An extruder's thrust housing stands on its feed throat, and the two must share one axis. This ring lines them up. It also holds the thrust bearing in place and catches the screw when it runs backward.

Heights are from the joint between throat and housing. The throat has a recess 47 mm across and 3 mm deep. The housing's bore is 46.98 mm. In it sits a 20 x 47 x 14 bearing from 10 to 24, against a shoulder at its top. The ring must keep the outer ring up there without touching the inner one, which is 30 mm across.

The screw is 19.85 mm thick, with a 27 mm collar from 4 to 10. Forward thrust goes into the housing's shoulder, not into this ring. Backward running is short and slow, at no more than 120 rpm, and may let the screw drop by 0.3 mm at most. Grease is allowed. Yearly need: 120.

The ring fills the space from the recess's floor at -3 to the bearing at 10, so it is 13 mm long. Its outside is 46.94 mm, which slips into both bores and centres one on the other. Half-millimetre chamfers lead it in.

Above 3.8 the bore is 40 mm. That leaves a 3.5 mm wall, which meets only the bearing's outer ring and clears the 27 mm collar. Below 3.8 a lip closes in to 22 mm. The screw passes it with 1.1 mm all round, while the collar, 0.2 mm above, comes down on a land 2.5 mm wide. The lip rests on the throat's floor, so it isn't bent.

C45 gives the greased lip a firmer running face than aluminium would. The ring is turned from bar, with outside and lip in one set-up so that they run true, and blackened.

The model, in FreeCAD:

```python
"""Centring ring. Centres the thrust housing on the throat, and holds the bearing up against its shoulder. Its greased lip bears the screw's collar when the screw runs backward"""

import FreeCAD as App
import Part
from FreeCAD import Vector

LEAD = 0.5  # the lead-in of seats, pilots and shaft ends
BEARING = {"6001": (12, 28, 8, 17.1), "6002": (15, 32, 9, 20.4), "7002 pair": (15, 32, 18, 23), "7204": (20, 47, 14, 30)}  # bore, outside, width, over the inner ring
SEAT_GRIP = 0.02
SLIP = 0.04
BARREL_TOP = 249
BREAK_T = 12
THROAT_Z = BARREL_TOP + BREAK_T
THROAT_H = 80
PILOT_L = 3
HOUSING_Z = THROAT_Z + THROAT_H
THRUST_Z = HOUSING_Z + 10
SCREW_COLLAR_T = 6
RING_LIP_BORE, SCREW_END_PLAY = 22, 0.2
REDUCER_SPIGOT = 40


def disc(d, z0, z1):
    return Part.makeCylinder(d / 2, z1 - z0, Vector(0, 0, z0))


def bearing_seat(number):
    """Bore and depth of the seat of a bearing's outer ring."""
    return BEARING[number][1] - SEAT_GRIP, BEARING[number][2]


top = THRUST_Z - HOUSING_Z
ring = disc(bearing_seat("7204")[0] - SLIP, -PILOT_L, top)
ring = ring.makeChamfer(LEAD, [e for e in ring.Edges if isinstance(e.Curve, Part.Circle)])
ring = ring.cut(disc(RING_LIP_BORE, -PILOT_L, top))
ring = ring.cut(disc(REDUCER_SPIGOT, top - SCREW_COLLAR_T - SCREW_END_PLAY, top))

result = ring
Part.show(result)
```
